The base of a small robot arm stands on a flat plate and holds the first joint's drive upright. Heights are from the plate; 240 a year.

- Plate: four M6 threads on a 120 mm circle. Two 5 mm dowels stand 3.5 high on a 132 circle, on a line turned 5.5° from a thread axis.
- Drive: an 82.96 mm ring from height 102 to 114 rests on its lower face and has six radial M4 threads at 107.5. Below it the drive is up to 74 across, down to 62, with leads under that.
- The next link starts at 115 and is 92 across. A rubber band, 92 outside, 90 inside and 12.5 wide, covers the screws.
- A 6 mm cable in a 10 mm bush leaves sideways, low down, between two bolts.
- Load: 82 N m, as tilt or twist.
- Indoors, in view, wiped daily.

The shape is a hollow flare from a wide base to a 92 mm neck. Turning it from solid would waste most of the metal, and 240 a year doesn't carry a die. So it is sand-cast in A356 round one core, then machined from both ends.

The rim is 142.6 mm across. Four pockets, 16 wide, let the screw heads down to seats 14 above the plate. Tilted by 82 N m about the rim, the most loaded screw takes about 390 N.

A round hole and a slot, each 4 deep, fit the dowels; the slot allows for scatter in their spacing.

At the top, an 83 mm bore with a shoulder at 102 locates the drive's ring. Six countersunk holes serve its screws. The neck is turned down to 90 there, so the band lies flush, and 3.5 mm of wall remains. The cable hole is 10 mm, at height 11.

The model, in CadQuery:

```python
"""Foot. Flared foot: four screw pockets, dowel hole and slot, cable outlet, and the seat of the base drive."""

import math
import cadquery as cq

FOOT_RIM = 142.6
FOOT_CIRCLE = 120
FOOT_DOWELS = 132
DOWEL_ANGLE = 5.5
BASE_SEAM = 114.5
BAND = 12.5
BAND_T = 1

OUTER = 92  # housing
BORE = 83
LAND = 79.5  # bore of the shoulder behind it
GAP = 0.5  # half the gap at the seam
FACE = 6  # the mounting face, from the seam
RING = (-18.5, -6.5)  # the can's seat in the housing
SCREW = 4  # radial screws
SCREW_CLEARANCE = 4.5
SUNK = 0.3  # how far a countersunk head lies under the skin

LARGE_SEAT, LARGE_LAND = -FACE - RING[0], 17
FOOT_TOP, FOOT_SEAT = BASE_SEAM - GAP, 14
FOOT_SKIN = [(FOOT_RIM / 2, 0), (FOOT_RIM / 2, 20, 50), (OUTER / 2, 70, 70), (OUTER / 2, FOOT_TOP)]
FOOT_ROOM = [(66.5, 0), (66.5, 19, 46), (42, 68, 70), (42, FOOT_TOP - LARGE_LAND - 3), (38.5, FOOT_TOP - LARGE_LAND + 1), (38.5, FOOT_TOP)]
OUTLET_ANGLE = 135
FOOT_POCKET, FOOT_BOSS = 16, 24


def polar(radius, angle, z=0):
    return (radius * math.cos(math.radians(angle)), radius * math.sin(math.radians(angle)), z)


def outline(points):
    """A sketch through corners (u, v); a third number rounds the corner."""
    plain = [p[:2] for p in points]
    sketch = cq.Sketch().polygon(plain + plain[:1])
    for u, v, size in (p for p in points if len(p) > 2):
        sketch = sketch.reset().vertices(cq.selectors.NearestToPointSelector((u, v, 0))).fillet(size)
    return sketch.reset()


def turn(profile):
    """Revolves (radius, height) corners about the z axis."""
    return cq.Workplane("XZ").placeSketch(outline(profile)).revolve(360, (0, 0, 0), (0, 1, 0))


def slots(width, corner, start, end):
    """Four radial slots whose inner ends are rounded about the screw circle."""
    slot = (
        cq.Workplane("XY")
        .box(40, width, end - start, centered=(True, True, False))
        .edges("|Z")
        .fillet(corner)
    )
    return (
        cq.Workplane("XY", origin=(0, 0, start))
        .polarArray(FOOT_CIRCLE / 2 + 20 - width / 2, 0, 360, 4)
        .eachpoint(slot.val())
    )


def make_foot_room():
    room = turn([(0, 0), *FOOT_ROOM, (0, FOOT_TOP)])
    return room.cut(slots(FOOT_BOSS, FOOT_BOSS / 2 - 0.1, 0, 60))


# What the machine takes out of the housing's mouth: the seat and the shoulder's bore
seat = turn([
    (0, BASE_SEAM - GAP + 1),
    (0, BASE_SEAM - LARGE_LAND - 4),
    (LAND / 2, BASE_SEAM - LARGE_LAND - 4),
    (LAND / 2, BASE_SEAM - LARGE_SEAT),
    (BORE / 2, BASE_SEAM - LARGE_SEAT),
    (BORE / 2, BASE_SEAM - GAP - 0.4),
    (BORE / 2 + 1.4, BASE_SEAM - GAP + 1),
])

band_land = (
    cq.Workplane("XY", origin=(0, 0, BASE_SEAM - GAP - BAND))
    .circle(OUTER / 2 + 2)
    .circle(OUTER / 2 - BAND_T)
    .extrude(GAP + BAND)
)

foot = (
    turn([(0, 0), *FOOT_SKIN, (0, FOOT_TOP)])
    .cut(make_foot_room())
    .cut(seat)
    .cut(band_land)
    .cut(slots(FOOT_POCKET, FOOT_POCKET / 2 - 0.01, FOOT_SEAT, 80))
)

# Dowel hole and slot
dowel_hole = (
    cq.Workplane("XY")
    .pushPoints([polar(FOOT_DOWELS / 2, 90 + DOWEL_ANGLE)[:2]])
    .circle(5.015 / 2)
    .extrude(4)
)
dowel_slot = (
    cq.Workplane("XY")
    .box(5.015, 7, 4, centered=(True, True, False))
    .edges("|Z")
    .fillet(2.5)
    .rotate((0, 0, 0), (0, 0, 1), DOWEL_ANGLE)
    .translate(polar(FOOT_DOWELS / 2, 270 + DOWEL_ANGLE))
)
foot = foot.cut(dowel_hole).cut(dowel_slot)

# Screw holes and cable outlet
bolts = (
    cq.Workplane("XY", origin=(0, 0, -0.2))
    .polarArray(FOOT_CIRCLE / 2, 0, 360, 4)
    .circle(6.5 / 2)
    .extrude(FOOT_SEAT + 0.4)
)
outlet = (
    cq.Workplane("YZ", origin=(FOOT_RIM / 2 - 7, 0, 11))
    .circle(10 / 2)
    .extrude(8)
    .rotate((0, 0, 0), (0, 0, 1), OUTLET_ANGLE)
)
foot = foot.cut(bolts).cut(outlet)

# Countersunk seam screws
screw_radius = OUTER / 2 - BAND_T
screw_depth = screw_radius - BORE / 2 + 0.1
screw_z = BASE_SEAM + FACE + sum(RING) / 2 - 0.5
sink = 2.24 * SCREW + 2 * SUNK
seam_screw = (
    cq.Workplane("XZ")
    .polyline([
        (0.2, 0),
        (0.2, sink / 2),
        (0, sink / 2),
        (-(sink - SCREW_CLEARANCE) / 2, SCREW_CLEARANCE / 2),
        (-screw_depth - 0.2, SCREW_CLEARANCE / 2),
        (-screw_depth - 0.2, 0),
    ])
    .close()
    .revolve(360, (0, 0, 0), (1, 0, 0))
)
seam_screws = (
    cq.Workplane("XY", origin=(0, 0, screw_z))
    .polarArray(screw_radius, 30, 360, 6)
    .eachpoint(seam_screw.val())
)

result = foot.cut(seam_screws)
```
